There is an opening in the front corner of a cabinet's sheet cover, and it has to become a closed, shallow pocket that can be wiped out. Nothing may fall through into the electrics.

The opening is 38 mm wide and 100 high with 8 mm corner radii. The cover is 1.2 mm thick. Its front is flat and turns into the side with a 50 mm outer radius; the opening's centre is 44 mm in from the side face, and it looks forward, turned 12° outward. The side leans 2.7° outward toward the top, and the opening leans with it. Behind it stands a frame post, whose face is 28 mm behind the cover's front and whose outer edge is 51 mm in from the side face at the height of the opening's centre. The cover on the cabinet's other side has the mirrored opening, and one design should serve both. There is no load beyond a hand with a cloth. Quantity: 120 a year.

The back of the cover is part flat and part curved, and the pocket must seat on both. At 120 a year I print it in PA12 powder and paint it, which gives the curved seat without a mould.

A 2 mm flange follows the inside of the sheet and reaches 8 mm past the opening all round, as a land for adhesive. The pocket continues the opening's 38 x 100 mm outline, 20 mm deep from the mouth's plane, with 2 mm walls and floor. That leaves about 7 mm to the post. A 4 mm radius round the floor lets a cloth reach the corners. Top and bottom halves are alike, so the same piece turned upside down fits the mirrored opening.

The part in build123d (millimetres):

```python
"""Recess, drawn in its place in the right cover: the origin is on the floor under the cabinet's middle, the front looks along -y, and the piece leans 2.7 degrees with the cover's side."""

import math
from build123d import *

DECK_Z = 950
DECK_T = 32
CABINET_D = 504
CABINET_HALF_W = 259
CORNER_R = 50
TAPER = 2.7
TOP_Z = DECK_Z - DECK_T
TOP_T = 12
FRAME_Z = TOP_Z - TOP_T
SHEET_T = 1.2
RECESS_Z, RECESS_W, RECESS_H, RECESS_R, RECESS_DEPTH, RECESS_TURN, RECESS_IN = 693, 38, 100, 8, 20, 12, 44


def rounded(w, h, r, at=(0, 0), on=Plane.XY):
    with BuildSketch(on) as sketch:
        with Locations(at):
            RectangleRounded(w, h, r)
    return sketch.sketch


SIDE = Pos(CABINET_HALF_W, 0, FRAME_Z) * Rot(0, TAPER, 0)  # the right cover's leaning face: x out of it, z up it
FRONT_Y = -CABINET_D / 2


def down_side(z):
    """How far down the leaning face a height lies."""
    return (z - FRAME_Z) / math.cos(math.radians(TAPER))


def side_skin(inset):
    section = rounded(2 * CABINET_HALF_W - 2 * inset, CABINET_D - 2 * inset, CORNER_R - inset, (-CABINET_HALF_W, 0), Plane(SIDE * Pos(0, 0, 40)))
    return extrude(section, -FRAME_Z, mode=Mode.PRIVATE)


RECESS = SIDE * Pos(-RECESS_IN, FRONT_Y, down_side(RECESS_Z)) * Rot(0, 0, RECESS_TURN) * Rot(90, 0, 0)  # z out of the corner

wall, face = 2, Plane(RECESS)
with BuildPart() as piece:
    extrude(rounded(RECESS_W + 16, RECESS_H + 16, RECESS_R + 8, on=face), RECESS_DEPTH, both=True)
    add(side_skin(SHEET_T + wall), mode=Mode.SUBTRACT)
    extrude(rounded(RECESS_W + 2 * wall, RECESS_H + 2 * wall, RECESS_R + wall, on=face), -RECESS_DEPTH - wall)
    add(side_skin(SHEET_T), mode=Mode.INTERSECT)
    with BuildPart(mode=Mode.SUBTRACT) as hollow:
        extrude(rounded(RECESS_W, RECESS_H, RECESS_R, on=face), RECESS_DEPTH, both=True)
        fillet(hollow.faces().sort_by(Axis(face.origin, face.z_dir))[0].edges(), 4)

result = piece.part
```
